Cross braces keep the legs of a spraying drone from spreading when it lands. Each joint between leg and brace is clamped by two halves, parted in the plane of both tubes. Design one half.
- Leg: 28 mm tube, running through.
- Brace: 18 mm tube, at 79.7° to the upper part of the leg. It begins 20 mm from the leg's centre line.
- Datum: where the two centre lines cross. M4 bolts pass square to the parting plane, one at the datum and one 36 mm along the brace.
- The brace pulls with up to 290 N.
- It gets mud, fertiliser and hosing.
- 120,000 a year.

The half must grip two round tubes at a fixed angle and pass 290 N between them. At 120,000 a year it is moulded, in PA6-GF30 for stiffness. Both seats are half-round and open onto the parting plane, so the mould needs no slides.

The leg part is 34 mm across and 52 mm long, the branch 24 mm across and 46 mm long. Both leave 3 mm of wall round their tube. The branch covers the last 26 mm of the brace and extends 10 mm past its bolt.

The seats have the tubes' own diameters, and each half stops 0.5 mm short of the middle. The 1 mm slit lets the bolts close the halves on the tubes before they meet.

The bolts also pass through the tubes, so the joint doesn't depend on friction. Half the pull on one wall gives 145 / (4 x 3) = 12 MPa.

The model, in CadQuery:

```python
"""Tee half A."""

import math
import cadquery as cq

CLEAR = {3: 3.4, 4: 4.5, 5: 5.5, 6: 6.6, 8: 9}
HOOP_D = 28
HOOP_LEAN, LEG_RAKE = 10.5, 12
BRACE_D = 18
BRACE_BOLT = 36
TEE_D, TEE_L, TEE_SLIT, BRANCH_D, BRANCH_L = 34, 52, 1, 24, 46

# Angle between the hoop and the brace
tee_angle = math.acos(math.cos(math.radians(LEG_RAKE)) * math.sin(math.radians(HOOP_LEAN)))


def tee_branch(solid):
    """z runs along the brace."""
    return solid.rotate((0, 0, 0), (0, 1, 0), math.degrees(tee_angle))


r, half = TEE_D / 2, TEE_L / 2
run = (
    cq.Workplane("XZ")
    .polyline([(0, -half - 0.5), (r - 1, -half), (r, 3 - half), (r, half - 3), (r - 1, half), (0, half + 0.5)])
    .close()
    .revolve(360, (0, 0), (0, 1))
)
branch = (
    cq.Workplane("XZ")
    .polyline([(0, 0), (BRANCH_D / 2, 0), (BRANCH_D / 2, BRANCH_L - 3), (BRANCH_D / 2 - 1, BRANCH_L), (0, BRANCH_L + 0.5)])
    .close()
    .revolve(360, (0, 0), (0, 1))
)

hoop_seat = cq.Workplane("XY").circle(HOOP_D / 2).extrude(TEE_L, both=True)
brace_seat = cq.Workplane("XY").circle(BRACE_D / 2).extrude(BRANCH_L + 1)

tee_bolts = (
    cq.Workplane("XZ")
    .pushPoints([(0, 0), (BRACE_BOLT * math.sin(tee_angle), BRACE_BOLT * math.cos(tee_angle))])
    .circle(CLEAR[4] / 2)
    .extrude(-TEE_D)
)

# The half beyond the slit
half_space = (
    cq.Workplane("XZ", origin=(0, TEE_SLIT / 2, 0))
    .rect(4 * TEE_L, 4 * TEE_L)
    .extrude(-TEE_D)
)

result = (
    run.union(tee_branch(branch))
    .cut(hoop_seat)
    .cut(tee_branch(brace_seat))
    .cut(tee_bolts)
    .intersect(half_space)
)
```
